A holding valve has to sit directly on a hydraulic cylinder, so that no hose lies between them. I need the piece that carries it and leads the oil on.

The barrel is 114.3 mm outside. Heights are from its axis. The valve has a flat underside with two oil ports 30 mm apart along the barrel, each sealed by an O-ring in a 22 mm recess. Four M8 screws hold it on a 30 × 64 mm pattern (30 along the barrel) and reach 12.5 mm into your part. The valve's seat can't be higher than 100 mm, or it hits the frame. One 20 mm steel pipe comes in from each end at height 80; each must slide a little before it is welded.

260 bar, up to 100 l/min. The piece is welded to the barrel. 60 a year.

With both pipes at height 80 and the valve on top, the oil only has to turn one corner on each side. So this is a block with four straight drillings: a 14 mm gallery from each end face meets a 13 mm riser under each valve port. No cross-drilling needs plugging, and 17 mm of steel stands between the risers.

The block is S355, sawn from flat bar to 60 × 80 mm, with a saddle milled to the barrel. Its top is at 96 mm, within the limit and 6 mm above the pipe seats. These are 20.25 mm wide and 6 deep, so a pipe can slide until it is welded.

Pressure lifts the valve with 2 × 380 mm² × 26 MPa = 19.8 kN, about 5 kN per screw. The M8 threads are 15 mm deep, for the 12.5 mm that the screws reach. Threads and sealing face are finished after welding, since the heat would spoil the flatness that the O-rings need.

The part in build123d (millimetres):

```python
"""Valve pad."""

from build123d import *

DRILL_POINT = 0.3  # of the diameter, at 118 degrees
BARREL_D = 114.3
PORT_D = 14
PORT_H = 80
PAD_L, PAD_W, PAD_TOP, PAD_H, PAD_SCREWS, RISER_X, RISER_D = 60, 80, 96, 60, (30, 64), 15, 13
PAD_THREAD, PAD_CORE, PAD_TAP_DEPTH, PAD_DRILL_DEPTH = 8, 6.8, 15, 19
PIPE_SEAT_D = 20.25
PIPE_SEAT_L = 6
BASE = (Align.CENTER, Align.CENTER, Align.MIN)


def groove(d, start, width):
    """The corners (r, z) of a groove's floor."""
    return [(d / 2, start), (d / 2, start + width)]


def half_section(*points):
    """The half section (r, z) of a round piece, ready to revolve about Z."""
    with BuildSketch(Plane.XZ) as face:
        with BuildLine():
            Polyline(*points, close=True)
        make_face()
    return face.sketch


def drilled(d, depth, thread=0, thread_depth=0):
    """What a drill, and then a tap, take out below z = 0."""
    mouth = groove(thread, -thread_depth, thread_depth) if thread else []
    with BuildPart() as hole:
        revolve(half_section((0, -depth - DRILL_POINT * d), *groove(d, -depth, depth - thread_depth), *mouth, (0, 0)), Axis.Z)
    return hole.part


PAD_SPOTS = [(i * PAD_SCREWS[0] / 2, j * PAD_SCREWS[1] / 2) for i in (-1, 1) for j in (-1, 1)]


def oil_way(reach):
    """A pipe's seat in a face at z = 0, and the gallery that runs on to a riser, reach below it."""
    with BuildPart() as cavity:
        add(drilled(PIPE_SEAT_D, PIPE_SEAT_L))
        add(drilled(PORT_D, reach))
    return cavity.part


with BuildPart() as pad:
    with Locations((0, 0, PAD_TOP - PAD_H)):
        Box(PAD_L, PAD_W, PAD_H, align=BASE)
    Cylinder(BARREL_D / 2, PAD_L, rotation=(0, 90, 0), mode=Mode.SUBTRACT)
    with Locations(*[Plane((out * PAD_L / 2, 0, PORT_H), z_dir=(out, 0, 0)) for out in (-1, 1)]):
        add(oil_way(PAD_L / 2 - RISER_X), mode=Mode.SUBTRACT)
    with Locations((0, 0, PAD_TOP)):
        with Locations((-RISER_X, 0), (RISER_X, 0)):
            add(drilled(RISER_D, PAD_TOP - PORT_H), mode=Mode.SUBTRACT)
        with Locations(*PAD_SPOTS):
            add(drilled(PAD_CORE, PAD_DRILL_DEPTH, PAD_THREAD, PAD_TAP_DEPTH), mode=Mode.SUBTRACT)

result = pad.part
```
